To slow a 14 mm piston to about 300 mm/s on its return, the air leaving the chamber behind it must be throttled inside a cross drilling of an aluminium housing, at up to 8 bar. Measured from the drilling's mouth, the first 13 mm are reamed to 3.03 mm; a cylinder seat cuts across the passage from about 10 to 20 mm, and from 21.5 to 26 mm lies solid wall reamed to 2.97 mm, where this part must hold and seal without moving. It can be reached only from the mouth, with a long tool; 4,000 are needed yearly, free of copper alloys.

Choked air passes a small hole at about 198 m/s, measured at chamber pressure. For 154 mm² of piston at 300 mm/s I need 46 cm³/s. With a discharge coefficient of 0.82 that is 0.283 mm², a 0.6 mm hole.

The part is a small turned cup, 3.00 mm across. It drops freely through the 3.03 mm entry and presses into the 2.97 mm seat with 0.03 mm of interference, so it needs no thread or glue. At 4 mm long it stays within the solid wall. Both ends taper over 0.5 mm to start it straight.

A 1.8 mm blind hole faces the mouth. The press punch carries the cup by it down the long drilling, and it shortens the fine hole to about 1.2 mm, which saves small drills. I use 303 stainless because it machines freely and does not corrode in damp air, so the hole keeps its size.

The part in FreeCAD (millimetres):

```python
"""Restrictor. z = 0 is its open end, 22 mm down from the drilling's mouth; -z leads deeper into the drilling."""

from math import radians, tan

import FreeCAD as App
import Part
from FreeCAD import Vector

plug_d, plug_bore, plug_chamfer = 3, 1.8, 0.25
plug_floor = 1.6
plug_lead = 0.5
plug_grip = 0.03
restrictor_d, restrictor_l = 0.6, 4
restrictor_seat_d = plug_d - plug_grip


def point(d):
    """Length of a 118 degree drill point."""
    return d / 2 / tan(radians(59))


def turned(profile):
    """A solid of revolution about z, from (radius, z) corners."""
    corners = [Vector(r, 0, z) for r, z in profile]
    face = Part.Face(Part.makePolygon(corners + corners[:1]))
    return face.revolve(Vector(0, 0, 0), Vector(0, 0, 1), 360)


def drilled(d, depth):
    """The room of a drilled hole along +z, with the drill's point beyond its depth."""
    return turned([(0, 0), (d / 2, 0), (d / 2, depth), (0, depth + point(d))])


def cup_profile(seat, length):
    """(radius, z) of the outside of a cup that is pressed into a seat, from its open end inward."""
    r = (seat + plug_grip) / 2
    return [(r - plug_chamfer, 0), (r, -plug_lead), (r, plug_lead - length), (r - plug_chamfer, -length)]


seat = restrictor_seat_d
length = restrictor_l
orifice = restrictor_d

cup = turned([(0, 0), *cup_profile(seat, length), (0, -length)])
# The press punch carries the cup by this hole
bore = drilled(plug_bore, length - plug_floor)
cup = cup.cut(bore.rotated(Vector(0, 0, 0), Vector(1, 0, 0), 180))
cup = cup.cut(Part.makeCylinder(orifice / 2, length, Vector(0, 0, -length)))

result = cup
Part.show(result)
```
